This base inside a bench thermoshaker carries the drive and keeps the machine from rocking. Datum: underside z = 0 on the case floor, motor axis x = y = 0.

- Drive plate: seats at z = 38, M6 screws at (±48, −46) and (±48, 2), 10 mm deep.
- Motor: 42 mm square, hangs to z = 12.
- M3 seats at z = 10: (±61, −123) and (±61, −75) for a board over y = −132 to −66; (−32.6 and 62.6, 30.8 and 75.2) for a supply over y = 27 to 79.
- Case: M4 screws from below at (±78, −121), (±78, 67), (0, −60), (0, 20); 15 mm towers at (±83, −56), (±83, 44); walls at x = ±91, y = −141 and 82.
- Floor inlet, 88×38 mm at (0, −99), stays open.
- One M4 earth point.
- The rest weighs 4.7 kg. A 2.9 N m couple rotates over feet 156×188 mm apart; none may lift.
- 2,000 a year.

Weight decides this part. The couple swings each foot by √((2.9/0.312)² + (2.9/0.376)²) = 12 N, while the other 4.7 kg puts only 4.7 × 9.81 / 4 = 11.5 N on it. About 2.6 kg of cast iron raises that average to 18 N, with about 15 N on the front feet, which carry least.

Sand casting makes ballast, posts and pads in one piece. The plate is 8 mm thick. Two blocks, 44×84 mm and 17 mm high, fill the space between board and supply and pass the motor by 5 mm. The 20 mm posts stand on these blocks, so only 13 mm of each is free. Their threads are 13 mm deep for screws that reach 10 mm.

Posts, pads and earth boss are raised, so the mill touches only their tops and the underside. Sides have 2° of draft, and 3 mm fillets ease the corners under blocks and posts.

The plate is 148 mm wide to clear the towers by 1.5 mm, and widens to 172 mm only at the corner screws. A 94×42 mm window keeps the inlet open.

The model, in CadQuery:

```python
"""Chassis."""

import cadquery as cq
from math import radians, tan


def four(x, y):
    return [(i * x, j * y) for j in (-1, 1) for i in (-1, 1)]


def pairs(x, *ys):
    return [(i * x, y) for y in ys for i in (-1, 1)]


def moved(places, x, y):
    return [(p[0] + x, p[1] + y) for p in places]


FEET = pairs(78, -121, 67)
SHELL_SCREWS = FEET + [(0, -60), (0, 20)]
VENT_Y = -99
CHASSIS, CHASSIS_Y, CHASSIS_T, PAD_H, PAD_TAP, POST_H = (148, 212), -25, 8, 10, 7, 38
OUTRIGGER, OUTRIGGER_Y = (172, 24), (FEET[0][1] + 1, FEET[2][1])
BALLAST, BALLAST_AT, BALLAST_H = (44, 84), pairs(48, -21), 25
POSTS, POST_TAP, EARTH_AT, EARTH_H, EARTH_TAP = pairs(48, -46, 2), 13, (-62, -22), BALLAST_H + 2, 9
MAIN_SCREWS = four(61, 24)
SUPPLY_AT = (15, 53)
SUPPLY_SCREWS = four(47.6, 22.2)
PADS = moved(MAIN_SCREWS, 0, VENT_Y) + moved(SUPPLY_SCREWS, *SUPPLY_AT)
TAP_DRILL = {3: 2.5, 4: 3.3, 5: 4.2, 6: 5}


def slab(size, r, z0, z1, draft=0, at=(0, 0)):
    """A rounded rectangle from z0 to z1, which narrows by the draft."""
    plane = cq.Plane(origin=(at[0], at[1], z0), xDir=(1, 0, 0), normal=(0, 0, z1 - z0))
    outline = cq.Sketch().rect(*size).vertices().fillet(r)
    return cq.Workplane(plane).placeSketch(outline).extrude(abs(z1 - z0), taper=draft)


def copies(places, solid):
    return cq.Workplane("XY").pushPoints(places).eachpoint(lambda loc: solid.moved(loc), True)


def pegs(places, d, z0, z1, draft):
    """Round pegs from z0 up to z1, which narrow by the draft."""
    d1 = d - 2 * (z1 - z0) * tan(radians(draft))
    return copies(places, cq.Solid.makeCone(d / 2, d1 / 2, z1 - z0, cq.Vector(0, 0, z0)))


def tapped(places, m, z0, z1, point=140):
    """Blind threads from z0 down to z1, drilled 0.4 diameters deeper, that end in the drill's point."""
    drill = TAP_DRILL[m]
    end = z1 - 0.4 * m
    hole = (
        cq.Workplane("XZ")
        .polyline([
            (0, z0),
            (m / 2, z0),
            (m / 2, z1),
            (drill / 2, z1),
            (drill / 2, end),
            (0, end - drill / 2 / tan(radians(point / 2))),
        ])
        .close()
        .revolve(360, (0, 0, 0), (0, 1, 0))
    )
    return copies(places, hole.val())


def chassis_casting():
    casting = slab(CHASSIS, 12, 0, CHASSIS_T, 2, (0, CHASSIS_Y))
    for y in OUTRIGGER_Y:
        casting = casting.union(slab(OUTRIGGER, 10, 0, CHASSIS_T, 2, (0, y)))
    for place in BALLAST_AT:
        casting = casting.union(slab(BALLAST, 6, CHASSIS_T, BALLAST_H, 2, place))
    casting = casting.union(pegs(POSTS, 20, BALLAST_H, POST_H, 2))
    for z in CHASSIS_T, BALLAST_H:
        floors = [f for f in casting.faces("|Z").vals() if abs(f.Center().z - z) < 0.1]
        edges = [e for f in floors for w in f.innerWires() for e in w.Edges()]
        casting = casting.newObject(edges).fillet(3)
    return (
        casting
        .cut(slab((94, 42), 6, CHASSIS_T, 0, 2, (0, VENT_Y)))
        .union(pegs(PADS, 9.6, CHASSIS_T, PAD_H, 2))
        .union(pegs([EARTH_AT], 12, BALLAST_H, EARTH_H, 2))
    )


chassis = (
    chassis_casting()
    .cut(tapped(POSTS, 6, POST_H, POST_H - POST_TAP))
    .cut(tapped([EARTH_AT], 4, EARTH_H, EARTH_H - EARTH_TAP))
    .cut(cq.Workplane("XY").pushPoints(SHELL_SCREWS).circle(4 / 2).extrude(CHASSIS_T))
    .cut(tapped(PADS, 3, PAD_H, PAD_H - PAD_TAP))
)

result = chassis
```
